This lid closes a toy's battery case for good and holds the battery in its bay until a child pinches it out; 100,000 are needed a year. From the case's middle and rim, the case is 43.2 by 22.6 mm outside, 41.6 by 21 mm inside and 10.5 mm tall; inside lie a pouch cell (top 1.2 mm down, may swell and vent), a protection board (10 by 20.6 mm, centred at x 15.6, top 3 mm down), a 7.5 mm wide USB socket at the rear end, 0.55 mm down, and a charge lamp at (18.4, −6). Spring pins with 2.2 mm barrels reach in from above at (15.5, ±6) and (12.4, 8) and push the battery out with 4.5 N against bay ledges whose edges are at y ±13.4, 9.7 mm down, between x 8.3 and 10.9 on either side of a finger opening; fixed parts begin 1 mm above the rim.

Closed for good means welded, so the lid is flame-retardant PA6 to match a case of that material. Its lip pilots in the mouth, and a band 0.8 mm deep and 0.2 mm oversize on each side melts in under ultrasound. The lip's inner face slopes away from the cell to leave room for swelling, and it is cut back over the socket.

The plate is 0.8 mm thick, under the 1 mm available. It has 3 mm holes for the pins, one for the lamp and five vents. Two pegs stop 0.1 mm above the board to hold it down.

A latch 21 mm wide and 0.8 mm thick hangs on each long side. Barbs at its ends overlap the ledges by 0.6 mm, and a lip between them takes the finger. Bending it clear strains the root by 1.5 × 0.8 × 0.6 / 9.7² = 0.8 %, low enough for daily use. The core stands between the latches, so no slide is needed.

CAD program (FreeCAD, mm):

```python
"""Battery lid. z is measured from the floor that the toy stands on; the case's rim is at CASE_TOP, z = 14.2."""

import math
import FreeCAD as App
import Part
from FreeCAD import Vector

DRAFT = 1
LEAD_IN = 0.3
BOARD_T = 0.8
CONTACTS = {"plus": (15.5, -6), "minus": (15.5, 6), "thermistor": (12.4, 8)}
BARREL_D = 2.2
CASE = (43.2, 22.6)
CASE_TOP = 14.2
CASE_WALL = 0.8
CASE_R = 1.5
LID_T = 0.8
WELD_LIP, WELD_BAND, WELD_BITE = 1.1, 0.8, 0.2  # the lid's shear joint: depth of the lip, depth of the band that melts, interference a side
LIP_TIP, LIP_SLOPE = 0.4, 20  # the lip's inner face: its distance from the case's wall at the tip, and its slope
CELL_VENT, CELL_VENTS = (1.4, 14), [(x, 0) for x in (-17, -13, -9, 2, 6)]
GUARD = (10, 20.6)
GUARD_X = 15.6
GUARD_LOW = 10.4
NEST = 0.15
GUARD_TOP = GUARD_LOW + BOARD_T
USB = (5, 7.5, 2.45)
CHARGE_LAMP_AT = (18.4, -6)
LATCH_W, LATCH_T, LATCH_IN, LATCH_TIP, BARB, BARB_RAMP = 21, 0.8, 12.4, 3.7, 0.8, 2.6
LATCH_INSIDE = [(LATCH_IN - 0.45, CASE_TOP), (LATCH_IN - 0.15, CASE_TOP - 0.3), (LATCH_IN, LATCH_TIP)]
GRIP_W = 16
GRIP_LIP = 1
BAY_LOW = 3.6
BAY_WALL = 0.9
BARB_LOW = BAY_LOW + BAY_WALL


def lean(height, draft=DRAFT):
    return abs(height) * math.tan(math.radians(draft))


def grown(size, by):
    return size[0] + 2 * by, size[1] + 2 * by


def polygon_face(points):
    return Part.Face(Part.makePolygon(points + points[:1]))


def outline(size, z, radius=0.0):
    """A rectangular wire about the z axis, with round corners if there is a radius."""
    x, y = size[0] / 2 - radius, size[1] / 2 - radius
    corners = [(x, y), (-x, y), (-x, -y), (x, -y)]
    if not radius:
        return Part.makePolygon([Vector(a, b, z) for a, b in corners + corners[:1]])
    arcs = [Part.makeCircle(radius, Vector(a, b, z), Vector(0, 0, 1), 90 * i, 90 * i + 90) for i, (a, b) in enumerate(corners)]
    edges = []
    for arc, following in zip(arcs, arcs[1:] + arcs[:1]):
        edges += [arc, Part.makeLine(arc.Vertexes[-1].Point, following.Vertexes[0].Point)]
    return Part.Wire(edges)


def slab(size, z0, z1, radius=0.0, draft=DRAFT):
    """A rectangular pad or pocket, of that size at z0 and narrowing toward z1."""
    inset = lean(z1 - z0, draft)
    end_radius = radius - inset if radius else 0.0
    return Part.makeLoft([outline(size, z0, radius), outline(grown(size, -inset), z1, end_radius)], True, True)


def latch(width, outside):
    """A strip of a latch, as wide as that, with that outline on its outer face from the tip upward."""
    top, out = CASE_TOP + LID_T, LATCH_IN + LATCH_T
    section = [(CASE[1] / 2 - 1, CASE_TOP), *LATCH_INSIDE, *outside, (out - 0.15, top - 0.5), (out - 0.65, top), (CASE[1] / 2 - 1, top)]
    strip = polygon_face([Vector(-LATCH_W, y, z) for y, z in section]).extrude(Vector(2 * LATCH_W, 0, 0))
    half = [(width / 2 - lean(BARB_LOW), 0), (width / 2, BARB_LOW + 0.1), (width / 2 - lean(top - BARB_LOW), top + 1)]
    front = half + [(-x, z) for x, z in reversed(half)]
    return strip.common(polygon_face([Vector(x, -CASE[1], z) for x, z in front]).extrude(Vector(0, 2 * CASE[1], 0)))


top, out = CASE_TOP + LID_T, LATCH_IN + LATCH_T
mouth = grown(CASE, -CASE_WALL)
lid = slab(CASE, CASE_TOP, top, CASE_R)
lid = lid.makeChamfer(LEAD_IN, [e for e in lid.Edges if e.BoundBox.ZMin > top - 0.01])
# The lip's tip pilots it in the case; its band is too large for the case, and ultrasound melts it in as a shear joint
lid = lid.fuse(slab(grown(mouth, -0.05), CASE_TOP, CASE_TOP - WELD_LIP, CASE_R - CASE_WALL))
lid = lid.fuse(slab(grown(mouth, WELD_BITE), CASE_TOP, CASE_TOP - WELD_BAND, CASE_R - CASE_WALL + WELD_BITE)).removeSplitter()
# Its inner face slopes away from the cell's shoulders, so that the pouch has room to swell
lid = lid.cut(slab(grown(mouth, -LIP_TIP), CASE_TOP - WELD_LIP, CASE_TOP, CASE_R - CASE_WALL, LIP_SLOPE))
# The lip is cut back over the USB socket
socket = slab((4 * CASE_WALL, USB[1] + 2 * NEST), CASE_TOP - 0.4, CASE_TOP - WELD_LIP, draft=-DRAFT)
lid = lid.cut(socket.translated(Vector(CASE[0] / 2 - CASE_WALL, 0, 0)))
# Two latches, each with a square barb at both ends and a lip for the fingers between. They let go when they are pinched
face = out - lean(BARB_RAMP)
barbed = latch(LATCH_W, [(out - 0.02, LATCH_TIP), (out, BARB_LOW), (out + BARB, BARB_LOW), (out + BARB, BARB_LOW + 0.4), (face, BARB_LOW + BARB_RAMP)])
grip = latch(GRIP_W, [(out + GRIP_LIP - LEAD_IN, LATCH_TIP), (out + GRIP_LIP, LATCH_TIP + LEAD_IN), (out + GRIP_LIP, BARB_LOW + 0.1),
                      (out, BARB_LOW + 0.3), (face, BARB_LOW + BARB_RAMP)])
gap = slab((GRIP_W - 0.2, 2), BARB_LOW, BARB_LOW + BARB_RAMP, draft=-DRAFT).translated(Vector(0, out + 1, 0))
whole = barbed.cut(gap).fuse(grip).removeSplitter()
for angle in (0, 180):
    lid = lid.fuse(whole.rotated(Vector(0, 0, 0), Vector(0, 0, 1), angle))
# Two pegs hold the protection board down; holes for the spring pins and the charge lamp, and vents over the cell
peg_h = CASE_TOP - GUARD_TOP - 0.1
for side in (-1, 1):
    foot = Vector(GUARD_X + 3, side * (GUARD[1] / 2 - 2), CASE_TOP)
    lid = lid.fuse(Part.makeCone(1.4 / 2, 1.4 / 2 - lean(peg_h), peg_h, foot, Vector(0, 0, -1)))
lid = lid.removeSplitter()
for x, y in CONTACTS.values():
    lid = lid.cut(Part.makeCylinder((BARREL_D + 0.8) / 2, LID_T, Vector(x, y, CASE_TOP)))
lid = lid.cut(Part.makeCylinder(1.2 / 2, LID_T, Vector(*CHARGE_LAMP_AT, CASE_TOP)))
vent = slab(CELL_VENT, CASE_TOP, top, CELL_VENT[0] / 2 - 0.1, -DRAFT)
for x, y in CELL_VENTS:
    lid = lid.cut(vent.translated(Vector(x, y, 0)))

result = lid.removeSplitter()
Part.show(result)
```
